- Job: stiffen the thin nylon neck of a prosthetic fingertip, next to its hinge.
- Neck: 8.9 mm wide. Its back lies 5 mm above the hinge's axis, flat from 1 mm ahead of the axis up to a shoulder at 8 mm. Under the saddle its two back edges are bevelled by 0.42 mm, to clear inside bends of 0.5 mm radius.
- Hinge: a knurled brass bush, 4.05 mm across and 10 mm long, is pressed through neck and saddle together and must be held by both. Its leading end has a 0.6 mm bevel at 45 degrees.
- The joint folds in a fork with a 10.7 mm gap and must not rub there.
- Load: 30 N pushed backward on the fingertip, 33 mm from the axis.
- The saddle stays visible, and sweat, rain and hands touch it.
- The finger's cord runs on the palm side, which has to stay open.
- 480 are needed each year.

The neck leaves little room: 8.9 mm of nylon in a 10.7 mm fork. A thin steel channel over the back adds stiffness without bulk and leaves the palm side open. I laser cut it from 0.5 mm stainless 304 and fold it over a mandrel to 9 mm inside. Outside it is 10 mm, so 0.35 mm remains on each side.

Each cheek is a round of 4.2 mm radius about the bush, running forward to 7.8 mm, just short of the shoulder. The bridge starts 1.5 mm ahead of the axis, on the flat of the neck. Both cheeks are reamed to 4.0 mm in line after folding. The bush ends flush with the saddle, and a 0.6 mm bevel is longer than the far cheek is thick: there the bush is at most 3.85 mm across, and only the cheek that it enters by grips it. So I ask the bush's designer to cut the bevel down to 0.2 mm. That leaves 0.3 mm of full diameter in the far cheek, and a nose of 3.65 mm that still finds both holes. The saddle stays the same for it, and the model below draws only the saddle.

The push makes 1 N m at the hinge. Even if the two cheeks took all of it, they would see about 95 MPa beside the hole, under half of the 205 MPa or so at which annealed 304 yields. With a 0.6 mm bevel on the bush, one cheek could have to take it alone, at about 190 MPa, close to yielding.

CAD program (OpenSCAD, mm):

```openscad
// Saddle.

$fn = 96;

WEB_R = 4.2;
NECK_TOP = 5;
BUSH_HOLE = 4;
SADDLE_T = 0.5;
SADDLE_R = 0.5;
SADDLE_IN = 9;
SADDLE_BACK = 1.5;
SADDLE_END = 7.8;
eps = 0.01;

module rounded_rectangle(w, h, r) {
    offset(r = r)
        square([w - 2 * r, h - 2 * r], center = true);
}

// One side of the saddle, below its bend.
module saddle_cheek() {
    difference() {
        union() {
            circle(r = WEB_R);
            translate([0, -WEB_R])
                square([SADDLE_END, 2 * WEB_R]);
            translate([SADDLE_BACK, 0])
                square([SADDLE_END - SADDLE_BACK, NECK_TOP - SADDLE_R]);
        }
        circle(d = BUSH_HOLE);
    }
}

// The top of the saddle, reaching eps down into the cheeks.
module saddle_bend() {
    difference() {
        rounded_rectangle(SADDLE_IN + 2 * SADDLE_T, 2 * (NECK_TOP + SADDLE_T), SADDLE_R + SADDLE_T);
        rounded_rectangle(SADDLE_IN, 2 * NECK_TOP, SADDLE_R);
        translate([-10, NECK_TOP - SADDLE_R - eps - 20])
            square([20, 20]);
    }
}

union() {
    translate([SADDLE_BACK, 0, 0])
        rotate([90, 0, 90])
            linear_extrude(height = SADDLE_END - SADDLE_BACK)
                saddle_bend();

    for (y = [-SADDLE_IN / 2, SADDLE_IN / 2 + SADDLE_T])
        translate([0, y, 0])
            rotate([90, 0, 0])
                linear_extrude(height = SADDLE_T)
                    saddle_cheek();
}
```
